- A robot's knee servo has a crank on each side. This piece joins the two cranks and is the pivot of the link between them.
- Datum: the middle between the cranks. Their inner faces lie 21 mm to each side.
- Each crank is plastic, 5 mm thick at the pivot, and has a hollow post with a 5.1 mm bore that reaches inward to 2 mm from the datum.
- Between the posts sits the link's bearing, bore 5 mm, width 4 mm.
- Screws come from outside through the cranks; M3 × 12 countersunk screws fit there.
- Load: the link pulls and pushes at the middle with up to 240 N.
- The piece goes in sideways after the link is in place, and comes out for a bearing change.
- Two a year.

The bearing's bore leaves 5 mm for the diameter, so strength has to come from the material. If the plastic posts gave no support, the pin would be a beam 42 mm long with 240 N at its middle: 240 × 42 / 4 = 2,520 N mm, or about 207 MPa. Heat-treated 42CrMo4 takes that with a wide margin.

The pin is turned from bar and ground to 4.99 mm, so it slides through the bearing by hand without rattling. At 42 mm long it fits exactly between the cranks' inner faces. Screwed against its ends, the cranks keep their distance and are not drawn in against the bearing.

Both ends are tapped M3, 9 mm deep; the screws use 7 mm. The holes end 9 mm before the middle, where the bending is greatest and the pin stays solid. Small chamfers at the ends help it into the posts.

The part in FreeCAD (millimetres):

```python
"""Crank pin."""

import FreeCAD as App
import Part
from FreeCAD import Vector

Z = Vector(0, 0, 1)
BOTH = (1, -1)
LEAD_IN = 0.3
HORN_FACE = 21  # half length

SHAFT_D, SHAFT_THREAD = 4.99, 9

shaft = Part.makeCylinder(SHAFT_D / 2, 2 * HORN_FACE, Vector(0, 0, -HORN_FACE))
shaft = shaft.makeChamfer(LEAD_IN, [e for e in shaft.Edges if isinstance(e.Curve, Part.Circle)])
for s in BOTH:
    face = Z * (s * HORN_FACE)
    tip = Z * (s * (HORN_FACE - SHAFT_THREAD - 2))
    inward = Z * -s
    shaft = shaft.cut(Part.makeCylinder(1.5, SHAFT_THREAD, face, inward))
    shaft = shaft.cut(Part.makeCylinder(1.25, SHAFT_THREAD + 2, face, inward))
    shaft = shaft.cut(Part.makeCone(1.25, 0, 0.75, tip, inward))

result = shaft
Part.show(result)
```
